- Rear cover of a GPU card. It supports the circuit board at its screws and takes 21.6 W from twelve memory chips.
- Datum, mm: x from the card's top edge, y from the board's front end, z from the card's rear face, which nothing may pass.
- Board: x 2.6–96, y 0–264.4, rear face at z 2.65. Latch recess at y 148.3, 18.5 wide at its floor, 3.2 deep into the x 96 edge.
- M2.5 screws, heads 4.7 x 1.4, at x 14.5/84.1, y 31/71/153; also (49.3,31), (37,250), (84.1,250).
- Memory chips reach z 1.55; a soft thermal pad must fit under them.
- Clamp spring at (49.3,112): Ø48 ring that bows to z 0.55. Its four Ø5 screw heads sit 33.8 in x and 29.4 in y from that centre, down to z 0.2.
- Bracket in front, at y −1.1.
- Yearly need: 100,000.

The plate has to conduct heat and fit into 2.65 mm together with chips and pads. I stamp it from 0.8 mm aluminium 5052-H32, which takes shallow forming, and anodise it black. That leaves 0.75 mm between plate and memory chips for the pads.

At each of the nine screws a dimple rises 1.85 mm to touch the board. The same dimple sinks the screw head, which ends 0.45 mm inside the rear face. Its flat is 5.8 mm wide for the 4.7 mm head, and its walls slope at 45° to ease the draw.

The spring and its screws need more depth than the plate leaves, so the plate opens for them: a 52 mm hole around the ring and four 7 mm holes for the heads.

At the front the edge turns up into a lip, 4 mm high, that covers most of the board's front edge. It stands 0.1 mm from the bracket and bends with a 0.8 mm inside radius.

CAD program (FreeCAD, mm):

```python
"""Backplate."""

from math import radians, sqrt, tan
import FreeCAD as App
import Part
from FreeCAD import Vector

WIDTH = 98.6
REAR = 266.7
MID = WIDTH / 2
NOTCH_Y, NOTCH_FLOOR, NOTCH_DEPTH, NOTCH_BEVEL = 148.3, 15.5, 3.2, 30
CLEAR_HOLE = 2.9
BOARD_Z, BOARD_T, BOARD_INSET = 2.65, 1.57, 2.6
BOARD_TOP, BOARD_REAR = BOARD_Z + BOARD_T, REAR - 2.3
GPU_Y = 112
SINK_PATTERN = (67.54, 58.72)
SINK_SCREWS = [(MID + i * SINK_PATTERN[0] / 2, GPU_Y + j * SINK_PATTERN[1] / 2) for i in (-1, 1) for j in (-1, 1)]
BOARD_SCREW_X = 34.8
BOARD_SCREWS = [(MID + i * BOARD_SCREW_X, y) for i in (-1, 1) for y in (31, GPU_Y - 41, GPU_Y + 41)]
BOARD_SCREWS += [(MID, 31), (37, 250), (MID + BOARD_SCREW_X, 250)]
BACK_T = 0.8
LIP_Y = -1
LIP_H = 4
DIMPLE_D = 5.8
HEAD_HOLE = 7
DIMPLE_H = BOARD_Z - BACK_T
SPRING_RING = 48


def notch(inset=0, wall=0):
    """Corners of the bevelled notch for the slot's latch, on an edge that lies inset from the slot side."""
    x, half = WIDTH - inset, NOTCH_FLOOR / 2 + wall
    run = NOTCH_DEPTH * tan(radians(NOTCH_BEVEL))
    return [(x, NOTCH_Y - half - run), (x - NOTCH_DEPTH, NOTCH_Y - half), (x - NOTCH_DEPTH, NOTCH_Y + half), (x, NOTCH_Y + half + run)]


def emboss(z):
    """Pressed cones at the board's screws: their flat tops lie at z, and their walls spread at 45 degrees over DIMPLE_H."""
    return [
        Part.makeCone(DIMPLE_D / 2 + DIMPLE_H, DIMPLE_D / 2, DIMPLE_H, Vector(x, y, z - DIMPLE_H))
        for x, y in BOARD_SCREWS
    ]


t, root = BACK_T, LIP_Y + 2 * BACK_T
left, right = BOARD_INSET, WIDTH - BOARD_INSET

outline = [(left, root), (right, root), *notch(BOARD_INSET, 1.5), (right, BOARD_REAR), (left, BOARD_REAR)]
outline.append(outline[0])
plate = Part.Face(Part.makePolygon([Vector(x, y, 0) for x, y in outline])).extrude(Vector(0, 0, t))
corners = [
    e for e in plate.Edges
    if abs(e.CenterOfMass.z - t / 2) < 1e-4 and e.CenterOfMass.y > root + 1e-4
]
plate = plate.makeFillet(1, corners)
plate = plate.cut([Part.makeCylinder(HEAD_HOLE / 2, t, Vector(x, y, 0)) for x, y in SINK_SCREWS])
# room for the spring's ring
plate = plate.cut(Part.makeCylinder(SPRING_RING / 2 + 2, t, Vector(MID, GPU_Y, 0)))

# front lip
c = sqrt(0.5)
outer_root = Vector(left, root, 0)
outer_mid = Vector(left, root - 2 * t * c, 2 * t - 2 * t * c)
outer_end = Vector(left, LIP_Y, 2 * t)
outer_top = Vector(left, LIP_Y, LIP_H)
inner_top = Vector(left, LIP_Y + t, LIP_H)
inner_end = Vector(left, LIP_Y + t, 2 * t)
inner_mid = Vector(left, root - t * c, 2 * t - t * c)
inner_root = Vector(left, root, t)
profile = Part.Wire([
    Part.Arc(outer_root, outer_mid, outer_end).toShape(),
    Part.LineSegment(outer_end, outer_top).toShape(),
    Part.LineSegment(outer_top, inner_top).toShape(),
    Part.LineSegment(inner_top, inner_end).toShape(),
    Part.Arc(inner_end, inner_mid, inner_root).toShape(),
    Part.LineSegment(inner_root, outer_root).toShape(),
])
lip = Part.Face(profile).extrude(Vector(right - left, 0, 0))
plate = plate.fuse(lip).removeSplitter()

# dimples carry the board and sink the screw heads
plate = plate.fuse(emboss(BOARD_Z)).cut(emboss(DIMPLE_H))
plate = plate.cut([Part.makeCylinder(CLEAR_HOLE / 2, BOARD_TOP, Vector(x, y, 0)) for x, y in BOARD_SCREWS])

result = plate.removeSplitter()
Part.show(result)
```
